This plate carries the die of a sheet-perforating press tool on two steel rails. Datum: the tool's plan centre, on top of the rails; positions are x/y in mm.

- Rails: y 32 to 120 on both sides, x ±390. M10 threads at x −353, −181, −23, 135, 308 and 10 mm dowels at x −267, 221, all y ±106.
- Die plate on top: x −390 to 305, y ±75. M10 screws at x −330 to 220 every 110, y ±55; 10 mm dowels at −250/−20 and 250/20.
- Slugs fall from a 350 × 27 field centred at 40/0, which takes 770 kN downwards.
- Two 32 mm guide pillars, tight, at 350/±80.
- Oiled 16 mm pins plunge to 9 mm above the rails at −365/±55 and 285/±55.
- M6 screws from above at −286/±20, 340/±20, −205.2/±32, 285.2/±32.
- Four M8 lifting eyes near the corners. They lift only the opened tool's lower half, 177 kg; the closed tool, 279 kg, goes on forks or in two slings under its rails.
- Press bed: 900 × 270.
- 20 a year.

The load lands over the gap between the rails, so stiffness comes first. I use C45, 780 × 240 × 40 mm, milled from plate, stress-relieved and ground before the holes are made from one zero.

A 356 × 32 mm slot lets the slugs through. It leaves a 16 mm lip to each rail. With half the load on each lip's edge, bending is 385,000 × 16 ÷ (356 × 40²/6) = 65 N/mm², which C45 carries easily.

The pillar holes go right through, so each pillar can stand on its rail and is gripped over nearly the full 40 mm. The plunging pins get 17 mm through holes. The rails close these below, so 3 mm deep grooves in the underside let air and oil out into the gap.

The die's dowel holes end in a step over a 7 mm vent. The step keeps a slack dowel from dropping through. Rail screws sink into 14 mm counterbores. All dowel holes are reamed at assembly with the mating parts.

The model, in build123d:

```python
"""Lower shoe."""

from build123d import *

SHOE_L, SHOE_W = 780, 240
LOWER_T = 40
CORNER, EDGE, MOUTH = 1.5, 1, 0.5  # chamfers of upright corners, edges, and the mouths of holes and pockets
BREAK = 0.3  # chamfer at the ends of a face whose long edges lie tight on the next plate
SHEET_W = 460
FIELD_X = 40  # middle of the punch field
DIE_T = 35
SLOT_L, SLOT_W, SLOT_R = 356, 32, 9  # slug slot
SCREW_D, SCREW_CORE, SCREW_CLEAR = 10, 8.5, 11
CBORE_D, CBORE_DEPTH = 17, 14
TAP_DEPTH = 22
CORE_DEPTH = 26
DOWEL_D = 10
DOWEL_L = 60
DOWEL_SUNK = 6
VENT_D = 7  # leaves a step under each of the die's dowels
LEDGE_Y, LIFT_X = 106, 378
RISER_SCREW_XS, RISER_DOWEL_XS = (-353, -181, -23, 135, 308), (-267, 221)
LIFT_D = 8
LIFT_CORE = 6.8
LIFT_MOUTH = 1
PILLAR_X, PILLAR_Y = 350, 80
PILLAR_D = 32
PIN_CLEAR = 17
PIN_XS = (-365, 285)
PIN_Y = 55
DRAIN_W, DRAIN_DEPTH = 10, 3  # lets air and oil out from under the pins into the tunnel
SHEET_PLAY = 0.4
GUIDE_SCREW_X = 15
GUIDE_SCREW_Y = 32
STOP_XS = (-286, 340)
STOP_Y = 20
SMALL_D = 6
SMALL_CORE = 5
SMALL_TAP_DEPTH = 14
SMALL_CORE_DEPTH = 18
RISER_DOWEL_DEPTH, DIE_DOWEL_DEPTH = (DOWEL_SUNK + DOWEL_L + 1 - above for above in (LOWER_T, DIE_T))


def pairs(xs, y):
    """Places on both sides of the centre line."""
    return [(x, side * y) for x in xs for side in (-1, 1)]


PILLARS = pairs([PILLAR_X], PILLAR_Y)
LIFT_HOLES = pairs([-LIFT_X, LIFT_X], LEDGE_Y)
RISER_SCREWS, RISER_DOWELS = pairs(RISER_SCREW_XS, LEDGE_Y), pairs(RISER_DOWEL_XS, LEDGE_Y)
PINS = pairs(PIN_XS, PIN_Y)
DIE_SCREWS, DIE_DOWELS = pairs(range(-330, 221, 110), 55), [(-250, -20), (250, 20)]
GUIDE_XS = {side: FIELD_X + side * (SHEET_W + SHEET_PLAY) / 2 for side in (-1, 1)}
GUIDE_SCREWS = pairs([x + side * GUIDE_SCREW_X for side, x in GUIDE_XS.items()], GUIDE_SCREW_Y)
STOPS = pairs(STOP_XS, STOP_Y)
ON_FLOOR = (Align.CENTER, Align.CENTER, Align.MIN)


def at(places, z):
    return Locations(*[(x, y, z) for x, y in places])


def slab(length, width, thick, middle=(0, 0), ends=(0, -1)):
    """A plate, chamfered at its corners and round its underside (0) and top (-1); a face left out has its short edges broken."""
    with BuildPart() as plate:
        with Locations(middle):
            Box(length, width, thick, align=ON_FLOOR)
        for end in (0, -1):
            rim = plate.edges().group_by(Axis.Z)[end]
            if end in ends:
                chamfer(rim, EDGE)
            else:
                chamfer(rim.filter_by(Axis.Y), BREAK)
        with BuildSketch() as outline:
            with Locations(middle):
                Rectangle(length, width)
            chamfer(outline.vertices(), CORNER)
        extrude(amount=thick, mode=Mode.INTERSECT)
    return plate.part


def chamfered_holes(places, z, d, depth=None, mouth=MOUTH):
    with at(places, z):
        CounterSinkHole(d / 2, d / 2 + mouth, depth, counter_sink_angle=90)


def counterbores(places, z, clear=SCREW_CLEAR, d=CBORE_D, depth=CBORE_DEPTH):
    chamfered_holes(places, z, d, depth)
    with at(places, z):
        Hole(clear / 2)


def blind_threads(places, z, d=SCREW_D, core=SCREW_CORE, depth=TAP_DEPTH, core_depth=CORE_DEPTH, mouth=MOUTH):
    chamfered_holes(places, z, d, depth, mouth)
    with at(places, z):
        Hole(core / 2, core_depth)


with BuildPart() as shoe:
    add(slab(SHOE_L, SHOE_W, LOWER_T, ends=[-1]))
    with BuildSketch():
        with Locations((FIELD_X, 0)):
            RectangleRounded(SLOT_L, SLOT_W, SLOT_R)
    extrude(amount=LOWER_T, mode=Mode.SUBTRACT)
    with BuildSketch():
        with Locations(*[(x, 0) for x in PIN_XS]):
            SlotCenterToCenter(2 * PIN_Y, DRAIN_W, rotation=90)
    extrude(amount=DRAIN_DEPTH, mode=Mode.SUBTRACT)
    counterbores(RISER_SCREWS, LOWER_T)
    chamfered_holes(RISER_DOWELS, LOWER_T, DOWEL_D)
    counterbores(DIE_DOWELS, LOWER_T, VENT_D, DOWEL_D, DIE_DOWEL_DEPTH)
    blind_threads(DIE_SCREWS, LOWER_T)
    blind_threads(LIFT_HOLES, LOWER_T, LIFT_D, LIFT_CORE, mouth=LIFT_MOUTH)
    blind_threads(STOPS + GUIDE_SCREWS, LOWER_T, SMALL_D, SMALL_CORE, SMALL_TAP_DEPTH, SMALL_CORE_DEPTH)
    chamfered_holes(PILLARS, LOWER_T, PILLAR_D)
    chamfered_holes(PINS, LOWER_T, PIN_CLEAR)

result = shoe.part
```
